This plate closes the lower end of a handheld tester, where the user charges it and switches it on. Positions are from the plate's centre, seen from outside, x to the right and y up.

- Case: channels trap the plate's edges, with room for 52.6 x 20.8 mm and a mouth 2.1 mm wide. The visible window is about 49 x 17 mm.
- USB-C socket: 8.94 x 3.16 mm with round ends, centred (-17.5, -2.82). Its mouth stands 0.85 mm out from the plate's inner face. Cable grips measure up to 12.35 x 6.5 mm and must not keep the plug from seating.
- Power slider: 2 x 2 mm, centred (-2, -2.1) at mid-travel, moving 1 mm either way along x. It stands 3.65 mm out from the inner face.
- Charge lamp: behind the plate at (-9.6, -3.8); its light must be seen.

Plug and switch forces are taken by the circuit board. Dry rooms only. Make 10,000 a year.

The cable grip decides the shape. A 1.6 mm plate puts the socket's mouth 0.75 mm below the outer face, and the grip would stop there. A recess of 13 x 7 mm, 0.5 mm deep, lets the grip come to within 0.25 mm of the mouth.

The plate is moulded in ABS, 52 x 20.4 mm, so it overlaps the window and stays loose in its channels. All openings run straight through and need no slides.

The socket passes through a round-ended slot of 9.44 x 3.66 mm, 0.25 mm clear all round. The slider gets 4.8 x 2.8 mm: its 2 mm width, 2 mm of travel and 0.4 mm spare at each end and side. It stands about 2 mm proud for a fingertip. A 1.5 mm hole in front of the lamp shows its light without a light guide.

CAD program (CadQuery, mm):

```python
"""Charge panel."""

import cadquery as cq

HALF = 15
DRAFT = 1
PANEL = (52, 20.4, 1.6)
PANEL_R = 1
PLUG_RECESS, PLUG_RECESS_R = (13, 7, 0.5), 0.8  # room for a USB-C plug's 12.35 x 6.5 grip
BOARD_T = 1.6
BOARD_Z = 9
BOARD_TOP = BOARD_Z + BOARD_T
SLIDE, SLIDE_AT, LEVER, SLIDE_TRAVEL = (8.6, 4.4, 4.6), (-2, -36.6), (2, 4, 2), 2
USB = (8.94, 6.8, 3.16)
USB_AT = (-17.5, -36.6)
USB_ON_PANEL = (USB_AT[0], BOARD_TOP + USB[2] / 2 - HALF)
LAMP_AT, LAMP_Z, LAMP_HOLE_D = (-9.6, -37.2), 0.6, 1.5  # the charge lamp looks out between socket and switch


def rounded_rect(width, height, radius):
    return cq.Sketch().rect(width, height).vertices().fillet(radius).reset()


def panel_blank():
    """An end panel, inner face on z = 0, y upward from the case's seam."""
    return (
        cq.Workplane("XY")
        .placeSketch(rounded_rect(*PANEL[:2], PANEL_R))
        .extrude(PANEL[2], taper=DRAFT)
    )


def plug_recess():
    return (
        cq.Workplane("XY", origin=(*USB_ON_PANEL, PANEL[2]))
        .placeSketch(rounded_rect(*PLUG_RECESS[:2], PLUG_RECESS_R))
        .extrude(-PLUG_RECESS[2], taper=DRAFT)
    )


usb_hole = (
    cq.Workplane("XY", origin=(*USB_ON_PANEL, 0))
    .slot2D(USB[0] + 0.5, USB[2] + 0.5)
    .extrude(PANEL[2], taper=DRAFT)
)
lever_hole = (
    cq.Workplane("XY", origin=(SLIDE_AT[0], BOARD_TOP + SLIDE[2] / 2 - HALF, 0))
    .placeSketch(rounded_rect(LEVER[0] + SLIDE_TRAVEL + 0.8, LEVER[2] + 0.8, 0.8))
    .extrude(PANEL[2], taper=DRAFT)
)
lamp_hole = (
    cq.Workplane("XY", origin=(LAMP_AT[0], BOARD_TOP + LAMP_Z - HALF, 0))
    .circle(LAMP_HOLE_D / 2)
    .extrude(PANEL[2], taper=DRAFT)
)

result = (
    panel_blank()
    .cut(usb_hole)
    .cut(lever_hole)
    .cut(lamp_hole)
    .cut(plug_recess())
)
```
